This is the hinge between a fork on an air cylinder's rod and a lever's eye.

- Fork: 19.05 mm over its two ears, each 3.9 mm thick, with holes of 7.94 mm in line.
- Eye: 11.11 mm wide, central between the ears, for a 5/16 in pin.
- Load: 1,338 N across the pin in normal work, reversing each stroke, while the eye rocks up to 60° each way; a rare blow of 3.8 kN.
- There is no bush and no regular greasing, and the air carries paper dust.
- A depot fitter must get it out with hand tools, from either side.
- Total length: 30 mm at most.
- Quantity: 1,000 a year.

Wear matters more than strength here, because the eye rocks on bare steel. I use 42CrMo4, turned, hardened and ground centreless to 7.9 mm, which gives 0.04 mm of play in the fork. Blackening helps against rust.

Double shear is only 1,338 N / (2 × 49 mm²) = 14 MPa. For bending I take the whole load at the middle, with the ears' centres 7.6 mm to each side: 669 N × 7.6 mm over 48.4 mm³ gives 105 MPa, or about 300 MPa in the rare blow, still low for this steel.

A groove near each end takes a standard 5/16 in E-clip, so either clip can be pulled and the pin pushed out. The grooves are 6.35 mm across their floors and 20.6 mm apart. They lie outside the ears, where the pin carries no bending, and leave about 1.8 mm of end play. The pin is 26.5 mm long, with chamfered ends to find the holes.

The model, in OpenSCAD:

```openscad
// Clevis pin.

$fn = 96;

LEAD_IN = 0.3;  // chamfers where one piece enters another
PIN_HOLE = 7.94;  // 5/16 in
PIN_D = PIN_HOLE - 0.04;
PIN_L = 26.5;
CLIP_SPAN = 20.6;  // between the two grooves
CLIP_GROOVE_D = 6.35;  // for a 5/16 in E-ring, type 5133-31
CLIP_GROOVE_W = 0.77;

module pin_profile() {
    difference() {
        polygon([
            [0, -PIN_L / 2],
            [PIN_D / 2 - LEAD_IN, -PIN_L / 2],
            [PIN_D / 2, -PIN_L / 2 + LEAD_IN],
            [PIN_D / 2, PIN_L / 2 - LEAD_IN],
            [PIN_D / 2 - LEAD_IN, PIN_L / 2],
            [0, PIN_L / 2]
        ]);
        for (side = [-1, 1])
            translate([CLIP_GROOVE_D / 2, side * (CLIP_SPAN + CLIP_GROOVE_W) / 2 - CLIP_GROOVE_W / 2])
                square([PIN_D, CLIP_GROOVE_W]);
    }
}

rotate_extrude() pin_profile();
```
